The innermost panel of a satellite's solar wing is a sandwich: a honeycomb core 12.4 mm thick between two equal faces. This part is one face. Datum: the middle of the panel's root edge; x runs outward.
- The core is 348 mm along x and 538 mm along y. Solar cells are glued to one face.
- Root fittings clamp through the panel with M3 screws at x = 6 and 14, y = ±119 and ±135.
- Hinges do the same at x = 334 and 342, y = ±100 and ±126.
- Posts with 6 mm shanks are bonded in at (48, 0) and (286, ±133).
- The root's motor can bend the panel with 19.6 N m, through two inserts, each 40 mm wide.
- −40 to 65 °C, in vacuum; mass counts.
- 100 faces a year.

In a sandwich the faces carry the bending as pull and push, 12.7 mm apart, so they can be very thin. I take 0.3 mm sheet of 5052. Over the two inserts alone, less the screw holes, the motor's 19.6 N m gives 19,600 / (12.7 × 66 × 0.3) = 78 MPa, about 40 % of the alloy's yield.

The laser cuts outline and holes in one go, which keeps the two faces alike, so that the holes line up through the core. The screw holes are 3.4 mm and the posts' holes 6.1 mm, with room for adhesive. Three small holes near one corner are left spare. The sheet is painted white on its outer side only, once the core is glued in, as the core's glue needs bare metal.

The part in CadQuery (millimetres):

```python
"""Inner skin."""

import cadquery as cq

METRIC = {3: (0.5, 3.4, 6, 5.5, 2.5), 4: (0.7, 4.5, 8, 7, 3), 5: (0.8, 5.5, 10, 8.5, 4), 6: (1, 6.6, 11, 10, 5), 8: (1.25, 9, 15, 13, 6)}
BOND = 0.1
YOKE_Y = 127
PANEL_L = 348
PANEL_W = 538
SKIN_T = 0.3
INSERT_ROWS = (6, 14)
LEAF_SCREW = 13
YOKE_SCREW = 8
FOLD_Y = (113, 207)
PANEL_FITTINGS = [((YOKE_Y, YOKE_SCREW), (FOLD_Y[0], LEAF_SCREW)), ((FOLD_Y[0], LEAF_SCREW), (FOLD_Y[1], LEAF_SCREW)), ((FOLD_Y[1], LEAF_SCREW), None)]
SNUBBER_SHANK = 6
SNUBBERS = [(48, 0), (286, -133), (286, 133)]
PANEL_SPARE = [(292, -217, 5), (283, -233, 2.5), (301, -233, 2.5)]


def grip_holes(edge, way, y, across):
    return [(edge + way * row, y + s * across) for row in INSERT_ROWS for s in (-1, 1)]


def panel_fittings(k):
    """Edge, way into the panel, y and half the screw spacing of each insert of panel k."""
    return [(edge, way, s * fit[0], fit[1]) for edge, way, fit in zip((0, PANEL_L), (1, -1), PANEL_FITTINGS[k]) if fit for s in (-1, 1)]


k = 0

result = (
    cq.Workplane("XY")
    .box(PANEL_L, PANEL_W, SKIN_T, centered=(False, True, False))
    .faces(">Z")
    .workplane(origin=(0, 0, 0))
    .pushPoints([p for fit in panel_fittings(k) for p in grip_holes(*fit)])
    .hole(METRIC[3][1])
    .pushPoints(SNUBBERS)
    .hole(SNUBBER_SHANK + BOND)
)
for x, y, d in PANEL_SPARE:
    result = result.pushPoints([(x, y)]).hole(d)
```
